- Last gear of a robot's wheel drive: it turns the wheel's shaft at 83 rpm, with 0.24 N m steady and 0.63 N m at peak, both ways.
- Datum: the shoulder on the shaft; z along the shaft from there.
- Shaft: 8 mm with two flats 6.6 mm apart, from z = 0 to 10, where a bearing begins.
- Mating pinion: PA6, 17 teeth, module 0.8, 20 degrees, no shift, 22 mm away, z = 1.9 to 9.4.
- The pinion's own larger gear, 24.7 mm across on the same axis, passes beside the shaft up to z = 1.9.
- The case's inside radius is 16.6 mm.
- Grease, indoors. Two per robot, 6,000 a year.

With 22 mm between axes, 0.8 × (17 + z) / 2 gives 38 teeth. The gear is then 32 mm across the tips and clears the case by 0.6 mm. I mould it in acetal, which runs well on the nylon pinion.

The neighbour's large gear comes within 9.7 mm of the shaft's axis. So only a hub of 12 mm runs down to the shoulder, and the toothed rim starts at 2.5 mm, 0.6 above that gear. The teeth are 6.5 mm wide. At peak they carry 0.63 / 0.0152 = 41 N, about 21 MPa at the root.

The bore is 0.04 mm tighter than the shaft and its flats, so the gear does not rattle when the drive reverses. Over the hub's 9.5 mm, the flats' edges see about 20 MPa at peak.

A recess 4 mm deep leaves a 2.5 mm web and a similar rim, so the moulding cools evenly.

The model, in CadQuery:

```python
"""Output gear."""

import math
import cadquery as cq

WALL = 2.5
DRAFT = 1
COARSE = (0.8, 17, 38)
BACKLASH = 0.1
GEAR_W = 3.5
GEAR_RISE = 4.2
GEARS_Z = [3 + k * GEAR_RISE for k in range(3)]
CASE_H = 23
COLLAR_D = 8
GEAR_SEAT = 13
GEAR_FLATS = 6.6
OUTPUT_WEB = GEARS_Z[2] + GEAR_W + 0.6 - GEAR_SEAT


def lean(height, angle=DRAFT):
    return abs(height) * math.tan(math.radians(angle))


def post(root, tip, d):
    """A drafted boss, or cored pocket; d is at the tip."""
    return cq.Solid.makeCone(
        d / 2 + lean(tip - root), d / 2, abs(tip - root),
        cq.Vector(0, 0, root), cq.Vector(0, 0, tip - root),
    )


def teeth(plane, module, count):
    """A spur gear's outline, 20 degree involute, with a tooth on +x."""
    pitch, angle = module * count / 2, math.radians(20)
    base, tip, root = pitch * math.cos(angle), pitch + module, pitch - module * 1.25
    middle, step = (root + tip) / 2, 2 * math.pi / count

    def involute(r):
        a = math.acos(min(base / r, 1))
        return math.tan(a) - a

    def half(r):
        return (module * math.pi / 2 - BACKLASH / 2) / (2 * pitch) + involute(pitch) - involute(r)

    def at(r, a):
        return (r * math.cos(a), r * math.sin(a))

    outline = plane.moveTo(*at(root, -half(root)))
    for k in range(count):
        a = k * step
        outline = (
            outline
            .threePointArc(at(middle, a - half(middle)), at(tip, a - half(tip)))
            .lineTo(*at(tip, a + half(tip)))
            .threePointArc(at(middle, a + half(middle)), at(root, a + half(root)))
        )
        if k < count - 1:
            outline = outline.lineTo(*at(root, a + step - half(root)))
    return outline.close()


def flatted(d, across):
    return cq.Sketch().circle(d / 2).rect(d + 1, across, mode="i")


low, top = OUTPUT_WEB, CASE_H - 1 - GEAR_SEAT
bore = cq.Workplane("XY").placeSketch(flatted(COLLAR_D - 0.04, GEAR_FLATS - 0.04)).extrude(top + 0.5)
gear = (
    teeth(cq.Workplane("XY", origin=(0, 0, low)), COARSE[0], COARSE[2])
    .extrude(top - low)
    .cut(post(top, low + WALL, 23.5))
    .union(post(low, 0, COLLAR_D + 4))
    .union(post(low + WALL, top + 0.5, COLLAR_D + 4))
    .cut(bore)
)

result = gear
```
